Body of a scissor-held heated eyelash curler. A sliding pod lifts a soft pad and clamps the lashes against this part. Measure d forward and z up; the lever's axis is at d 27.7, z 76.3.

- Pad: 3.2 mm wide, 24 mm radius about d −17, reaching 37.5° to each side, top arched at 26.5 mm radius, crown at z 118.3 when open. Leave 4.5 mm above it. Its heater runs at 65 °C.
- Pod: 31 mm wide, rises 5.1 mm. Its edge grooves have faces at d −0.78 and 1.38 and floors at x ±14.62.
- Lever: 5.7 mm hub on a 2 × 10 mm pin, held by two caps with 4.1 mm spigots and heads 9.6 mm apart.
- Pod stem: 5 mm wide; rests on a slope from z 70.5 at d 0 to 69.4 at d 24. Its 3.7 mm post, at d 3.5, carries a 4.8 mm spring that pushes up at z 79.7. A screw with a 5 mm flange holds the spring from below; both go in that way.
- One finger, 16 mm thick.
- Loads: 18 N up at the lashes; 50 N where the lever's loop meets this part.
- Touches the lid; bathroom use.
- 200,000 a year.

One piece has to hold jaw, guides and pivot in line, so I mould it whole in ABS. The halves part on the handle's middle plane; slides form the eye side, the front slot and the hole in the spring's seat.

The jaw is a 2.8 mm band with its underside at z 122.8, which gives the 4.5 mm gap. Its edges are rounded to 0.7 mm for the lid. It stands about 7 mm forward of the posts, so the 18 N bends them.

Each post has a rail from d −0.7 to 1.3 with its inner face at x 14.7: 0.08 mm of play on each face of the groove. A 3.86 mm hole in the spring's seat guides the stem's post as well.

Below the posts the yoke is an open horseshoe, because a solid block would sink as it cools. Its slot is 5.5 mm wide at the back and widens forward for draft. The ears are 9.6 mm over their outer faces, with 4.2 mm holes for the caps. The loop is 4.4 mm thick and passes a 19 mm finger.

The part in CadQuery (millimetres):

```python
"""Frame."""

import cadquery as cq
from math import cos, radians, sin, tan

PLAN = cq.Plane((0, 0, 0), (-1, 0, 0), (0, 0, 1))  # across, d
SIDE = cq.Plane((0, 0, 0), (0, -1, 0), (-1, 0, 0))  # d, z
FRONT = "XZ"  # x, z; its offset is d
FAR = 80  # cutters run this far
DRAFT, RIB_DRAFT, PLAY, GAP = 1, 0.6, 0.2, 0.1
EYE_D, JAW_R, JAW_T, ARCH_R = -17, 24, 2.8, 26.5
JAW_Z, POST_Z, EDGE_R, WINDOW_ANGLE, POST_ANGLE = 122.8, 73, 0.7, 39, 51.5
CROWN = [(0, 138), (POST_ANGLE, 123), (POST_ANGLE, 114)]  # poles of the top edge: angle, z
HEEL_Z, HEEL_R = 76.5, 12
RAIL_X, RAIL_D, RAIL_Z, RAIL_PLAY = 14.7, (-0.7, 1.3), (85.5, 117), 0.08  # a square rail on each post
PIVOT_D, PIVOT_Z, EAR_R = 27.7, 76.3, 4
HUB_W, HUB_Z, HUB_D = 9.6, 68.4, 23.2
WING_OUT, WING_IN, WING_R = [(19.5, -1.1), (17.8, 11.1)], [(14.55, 0.6), (14, 9.8)], 5
CHEEK_D, CHEEK_R, CROTCH_D, ROOT_D = 20, 3, 16.2, 3.5
BELLY_R, BELLY_TILT, YOKE_EDGE_R = 36, 3, 0.6
NECK = [(69, 16.3, 13.6, 8.2), (66.5, 17.9, 10.4, 5.4), (63, 18.5, 8.4, 4.2)]  # z, middle d, length, width
NECK_LAP = 0.4  # the neck runs on into the yoke's belly
SLOT_W, WEB_D, SLOT_Z = 5.5, 7.6, (70.5, 69.4)  # the floor falls toward the front
DIMPLE_Z, DIMPLE = 66.6, 2.6
TOWER_D, TOWER_R, TOWER_HEEL_D, TOWER_HEEL_R = 3.5, 4.5, 6, 8
SEAT_Z = 79.7  # spring seat, which also guides the stem's post
HANDLE_T, HANDLE_R, TIP_R = 4.4, 1, 2
HANDLE = [[(22.9, 70), (23, 63), (23.5, 55), (24.5, 46), (26, 33), (25.7, 20), (20.2, 8), (11, -0.7)],
          [(11, -0.7), (4, 8), (0.5, 14), (-2, 22), (-0.5, 28), (4, 34), (8.5, 40), (12.3, 46), (14.2, 52),
           (14.3, 60), (13, 66), (8.5, 70)]]
HANDLE_EYE = [[(19, 43), (21.7, 38), (23.2, 29), (22.4, 22), (19.5, 16), (14, 10.7), (9.5, 8)],
              [(9.5, 8), (5.2, 12), (1.6, 20), (2.5, 26), (6.5, 32), (12, 38), (19, 43)]]
SCOOP_R, SCOOP_L, SCOOP_START, SCOOP_SLOPE = 5, 12, 3.5, 8  # the hollow on both faces, from the loop's tip into its eye
SPIGOT = 4.2
STEM_POST = 3.7
POD_Z = 83.3
POD_W = 31
JAW_IN, JAW_OUT = JAW_R - JAW_T / 2, JAW_R + JAW_T / 2


def at(x, d, z):
    return x, -d, z


def polar(r, angle):
    """(x, d) of a point round the eye's axis."""
    return r * sin(radians(angle)), EYE_D + r * cos(radians(angle))


def yoke_top(d):
    return PIVOT_Z + EAR_R / cos(radians(DRAFT)) + (PIVOT_D - d) * tan(radians(DRAFT))


def arch(top):
    """All that lies under an arch in front view."""
    middle = top - ARCH_R
    return (
        cq.Workplane(FRONT)
        .moveTo(ARCH_R, middle)
        .threePointArc((0, top), (-ARCH_R, middle))
        .lineTo(-ARCH_R, middle - FAR)
        .lineTo(ARCH_R, middle - FAR)
        .close()
        .extrude(FAR, both=True)
    )


def band(r0, r1, angle, top):
    """An arched bar round the eye's axis; it runs far down."""
    return (
        cq.Workplane(PLAN)
        .workplane(offset=top + 1)
        .moveTo(*polar(r0, -angle))
        .threePointArc(polar(r0, 0), polar(r0, angle))
        .lineTo(*polar(r1, angle))
        .threePointArc(polar(r1, 0), polar(r1, -angle))
        .close()
        .extrude(-FAR)
        .intersect(arch(top))
    )


def across(*points):
    """A side profile, run through the whole width."""
    return cq.Workplane(SIDE).polyline(points).close().extrude(FAR, both=True)


def finger_loop(outline, eye):
    """A leaf-shaped handle with rounded edges."""
    leaf = (
        cq.Workplane(SIDE)
        .workplane(offset=-HANDLE_T / 2)
        .spline(outline[0])
        .spline(outline[1])
        .close()
        .extrude(HANDLE_T)
        .edges("|X and <Z")
        .fillet(TIP_R)
    )
    opening = (
        cq.Workplane(SIDE)
        .workplane(offset=-HANDLE_T)
        .spline(eye[0])
        .spline(eye[1])
        .close()
        .extrude(2 * HANDLE_T)
        .edges("|X")
        .fillet(TIP_R)
    )
    loop = leaf.cut(opening).faces("<X or >X").edges("not %LINE").fillet(HANDLE_R)

    tip, far_end = cq.Vector(*at(0, *outline[0][-1])), cq.Vector(*at(0, *eye[0][0]))
    way = (cq.Vector(*at(0, *eye[0][-1])) - tip).normalized() + (far_end - tip).normalized()
    way = way.normalized()
    side = cq.Vector(1, 0, 0)
    start = tip + way * SCOOP_START + side * (HANDLE_T / 2 + SCOOP_R)
    scoop = cq.Solid.makeCylinder(SCOOP_R, SCOOP_L, start, way - side * tan(radians(SCOOP_SLOPE)))
    return loop.cut(scoop).cut(scoop.mirror("YZ"))


def heel():
    """What is rounded off under the outer edge of a post."""
    s, c = sin(radians(POST_ANGLE)), cos(radians(POST_ANGLE))
    corner = (
        cq.Sketch()
        .polygon([(GAP, 0), (GAP, HEEL_R), (HEEL_R, -HEEL_R / 2), (-HEEL_R, -HEEL_R / 2), (GAP, 0)])
        .vertices(cq.selectors.NearestToPointSelector((GAP, 0, 0)))
        .fillet(HEEL_R)
    )
    plane = cq.Plane(at(*polar(JAW_R, POST_ANGLE), HEEL_Z), (c, s, 0), (s, -c, 0))
    return cq.Workplane(plane).placeSketch(corner).extrude(HEEL_R, both=True)


def bow():
    """Jaw and posts. Their outer edge is square to the band, so it fans out from the eye's axis."""
    crown = [(-angle, z) for angle, z in CROWN[:0:-1]] + CROWN
    sections = []
    for reach in (JAW_R / 3, JAW_OUT + 1):
        poles = [(reach * tan(radians(angle)), z) for angle, z in crown]
        sections.append(
            cq.Workplane(FRONT)
            .workplane(offset=EYE_D + reach)
            .bezier(poles)
            .lineTo(poles[-1][0], POST_Z)
            .lineTo(poles[0][0], POST_Z)
            .close()
            .val()
        )
    window = band(JAW_IN - 1, JAW_OUT + 1, WINDOW_ANGLE, JAW_Z).edges("%ELLIPSE").fillet(1)
    body = (
        cq.Workplane(obj=cq.Solid.makeLoft(sections, True))
        .intersect(band(JAW_IN, JAW_OUT, POST_ANGLE + 5, JAW_Z + ARCH_R))
        .cut(window)
    )
    flanks = body.faces().sort(lambda f: f.Area())[-2:]
    body = flanks.edges().filter(lambda e: e.Center().z > POD_Z).fillet(EDGE_R)

    height = RAIL_Z[1] - RAIL_Z[0]
    level = cq.Workplane(PLAN).workplane(offset=RAIL_Z[0])
    rails = (
        level.center(0, (RAIL_D[0] + RAIL_D[1]) / 2)
        .rect(POD_W + 3 * PLAY, RAIL_D[1] - RAIL_D[0])
        .extrude(height)
    )
    # the pod's way between and before them
    between = level.center(0, RAIL_D[1]).rect(2 * RAIL_X, FAR).extrude(height)
    before = level.center(0, RAIL_D[1] + FAR / 2).rect(POD_W + PLAY + GAP, FAR).extrude(height)
    return body.union(rails).cut(between).cut(before)


def yoke():
    """A horseshoe from post to post, with the spring tower behind its middle and the ears before it."""
    half, back = HUB_W / 2, TOWER_D - TOWER_R
    corners = [((TOWER_R, back), TOWER_R - PLAY), ((half, CROTCH_D), 1), (WING_IN[1], WING_R), (WING_IN[0], 0),
               (WING_OUT[0], 0), (WING_OUT[1], WING_R), ((half, CHEEK_D), CHEEK_R), ((half, FAR), 0)]
    plan = cq.Sketch().polygon([(0, back), *[c for c, _ in corners], (0, FAR), (0, back)])
    for corner, radius in corners:
        if radius:
            plan = plan.reset().vertices(cq.selectors.NearestToPointSelector((*corner, 0))).fillet(radius)
    body = cq.Workplane(PLAN).workplane(offset=HUB_Z - 2).placeSketch(plan).extrude(FAR)
    body = body.union(body.mirror("YZ"))

    top = (PIVOT_D + EAR_R * sin(radians(DRAFT)), PIVOT_Z + EAR_R * cos(radians(DRAFT)))
    chin, throat = (PIVOT_D, PIVOT_Z - EAR_R), (HUB_D, PIVOT_Z - EAR_R)
    root = (ROOT_D, yoke_top(ROOT_D))
    side = (
        cq.Workplane(SIDE)
        .moveTo(*chin)
        .threePointArc((PIVOT_D + EAR_R, PIVOT_Z), top)
        .lineTo(*root)
        .lineTo(EYE_D, root[1] + ROOT_D - EYE_D)
        .lineTo(EYE_D, 0)
        .lineTo(HUB_D, 0)
        .lineTo(*throat)
        .close()
        .extrude(FAR, both=True)
        .edges(cq.selectors.NearestToPointSelector(at(0, *throat)))
        .fillet(TIP_R)
        .edges(cq.selectors.NearestToPointSelector(at(0, *root)))
        .fillet(WING_R)
    )
    barrel = (
        cq.Workplane("XY")
        .cylinder(FAR, BELLY_R)
        .translate((0, BELLY_R, 0))
        .rotate((0, 0, 0), (1, 0, 0), 90 + BELLY_TILT)
        .translate(at(0, CHEEK_D, HUB_Z))
    )
    body = body.intersect(side).intersect(barrel)

    belly = body.faces("%CYLINDER").sort(lambda f: f.Area())[-1].edges().filter(lambda e: e.Center().y < -1)
    ears = body.edges("<Y")
    body = body.newObject(belly.vals() + ears.vals()).fillet(YOKE_EDGE_R)

    # flat between the posts
    half = WING_IN[0][0] + GAP
    slope = cq.Plane((0, 0, yoke_top(0)), (-1, 0, 0), (0, -sin(radians(DRAFT)), cos(radians(DRAFT))))
    flat = (
        cq.Workplane(slope)
        .polyline([(-half, back - 1), (half, back - 1),
                   (half + PLAY, back - 1 + WEB_D), (-half - PLAY, back - 1 + WEB_D)])
        .close()
        .extrude(FAR)
    )
    return body.cut(flat)


def notch():
    """A plan that is round about the tower's axis and flares along its own y: forward in the slot, back in the tower's mouth."""
    half, flare = SLOT_W / 2, FAR * tan(radians(RIB_DRAFT))
    return (
        cq.Sketch()
        .polygon([(-half, -half), (half, -half), (half + flare, FAR), (-half - flare, FAR), (-half, -half)])
        .vertices("<Y")
        .fillet(half - PLAY)
    )


def slot_floor():
    """All that lies under the floor of the yoke's slot."""
    return across((0, 0), (FAR, 0), (FAR, SLOT_Z[1]), (HUB_D + 1, SLOT_Z[1]), (0, SLOT_Z[0]))


def stem_slot():
    """The room for spring, stem and lever, open to the front."""
    return (
        cq.Workplane(PLAN)
        .center(0, TOWER_D)
        .placeSketch(notch())
        .extrude(POD_Z)
        .cut(across((0, SEAT_Z), (WEB_D, SEAT_Z), (WEB_D, JAW_Z), (0, JAW_Z)))  # spring seat
        .cut(slot_floor())
    )


def seat_hole():
    return (
        cq.Workplane("XY", origin=at(0, TOWER_D, SEAT_Z))
        .circle(STEM_POST / 2 + RAIL_PLAY)
        .extrude(FAR)
    )


def tower_mouth():
    """The tower is rounded off below, and open there for the spring and its screw."""
    middle = cq.Workplane(SIDE).center(TOWER_HEEL_D, NECK[0][0] + TOWER_HEEL_R)
    rounding = (
        middle.center(-HUB_W / 2, -HUB_W / 2)
        .rect(HUB_W, HUB_W)
        .extrude(HUB_W / 2, both=True)
        .cut(middle.circle(TOWER_HEEL_R).extrude(HUB_W, both=True))
    )
    mouth = (
        cq.Workplane("XY", origin=at(0, TOWER_D, SLOT_Z[0] + 1))
        .placeSketch(notch())
        .extrude(-TOWER_R)
    )
    return rounding.union(mouth)


sections = [
    cq.Sketch().rect(width, length).vertices().fillet(1.5).moved(cq.Location((0, d, z)))
    for z, d, length, width in NECK
]
neck = cq.Workplane(PLAN).placeSketch(*sections).loft()
neck = neck.faces(">Z").wires().toPending().extrude(NECK_LAP)

pivot = cq.Workplane(SIDE).center(PIVOT_D, PIVOT_Z).circle(SPIGOT / 2).extrude(FAR, both=True)
dimple = (
    cq.Workplane(FRONT)
    .workplane(offset=HUB_D)
    .center(0, DIMPLE_Z)
    .circle(DIMPLE / 2)
    .extrude(EDGE_R, both=True)
)

result = (
    neck.union(yoke())
    .union(bow())
    .union(finger_loop(HANDLE, HANDLE_EYE))
    .cut(heel())
    .cut(heel().mirror("YZ"))
    .cut(stem_slot())
    .cut(seat_hole())
    .cut(tower_mouth())
    .cut(pivot)
    .cut(dimple)
)
```
